Until a photoresist filter is fitted, its inlet and outlet must stay closed and clean; this cover does that for one port, so 60,000 are needed a year. Depths are from the port's mouth, which is 19.2 mm outside. A chamfer narrows from 15.9 to 12.9 mm in the first 2 mm, and the bore then runs down to 14.7 mm. An O-ring of 12.42 x 1.78 mm sits between 4.8 and 7.2 mm deep in a groove 15.4 mm across. The next port, with a cover of the same kind, is 25.3 mm away between centres. A gloved operator removes the cover with two fingers and no tool, without marking the HDPE bore or the ring, and throws it away. It may rise 10 mm above the mouth.

The O-ring is already there, so it can hold the cover as well as seal it. The cover is a hollow plug in LDPE, which is softer than the HDPE bore, injection moulded with an even wall of about 0.8 mm.

The plug is 9 mm deep and tapers from 12.7 to 12.5 mm. Where the ring grips it, it measures about 12.6 mm, which squeezes the ring by about 20%. The nose is rounded by 1.3 mm to open the ring gently, and the rounding ends below the ring. The mould parts at the brim, so no parting line crosses the sealing face.

A brim 21 mm across stops on the mouth and overhangs it by 0.9 mm. Two brims side by side still have 4.3 mm between them. A tab 6 mm wide ends in a bar 2 mm thick and 7 mm long, which keeps gloved fingers from slipping off. The bar reaches 15 mm from the plug's axis and the next brim begins at 14.8 mm, so each cover is pressed in with its tab turned clear of the other. After 9 mm of pull the cover is free.

The part in build123d (millimetres):

```python
"""Port cap."""

from math import radians, tan
from build123d import *

DEEP_DRAFT = 0.6
DEEP_SLOPE = tan(radians(DEEP_DRAFT))
PORT = (19.2, 15.4, 12.7, 8)  # AS568-014 ring on a plain 1/2 inch spigot
CAP_T, CAP_BRIM, CAP_DEPTH = 0.8, 0.9, 9
TAB_L, TAB_W, BAR_L, BAR_R = 3.5, 6, 7, 1


def turned(*corners):
    """A solid of revolution from corners (r, z) or (r, z, fillet)."""
    with BuildPart() as body:
        with BuildSketch(Plane.XZ) as section:
            Polygon(*[c[:2] for c in corners], align=None)
            for r, z, radius in (c for c in corners if len(c) == 3):
                fillet(section.vertices().sort_by_distance((r, z))[0], radius)
        revolve(axis=Axis.Z)
    return body.part


socket = PORT

outside, _, spigot, _ = socket
brim, top = outside / 2 + CAP_BRIM, spigot / 2
tip = top - CAP_DEPTH * DEEP_SLOPE
with BuildPart() as cap:
    add(turned((0, -CAP_DEPTH), (tip, -CAP_DEPTH, 1.3), (top, 0, 0.4), (brim, 0), (brim, CAP_T, 0.3), (top - CAP_T, CAP_T, 1),
               (tip - CAP_T, CAP_T - CAP_DEPTH, 0.5), (0, CAP_T - CAP_DEPTH)))
    with BuildSketch(), Locations((brim + (TAB_L - CAP_BRIM) / 2, 0)):
        Rectangle(TAB_L + CAP_BRIM, TAB_W)
    extrude(amount=CAP_T)
    with Locations(Location((brim + TAB_L, BAR_L / 2, CAP_T / 2), (90, 0, 0))):
        add(turned((0, 0), (BAR_R, 0, 0.8), (BAR_R, BAR_L, 0.8), (0, BAR_L)))

result = cap.part
```
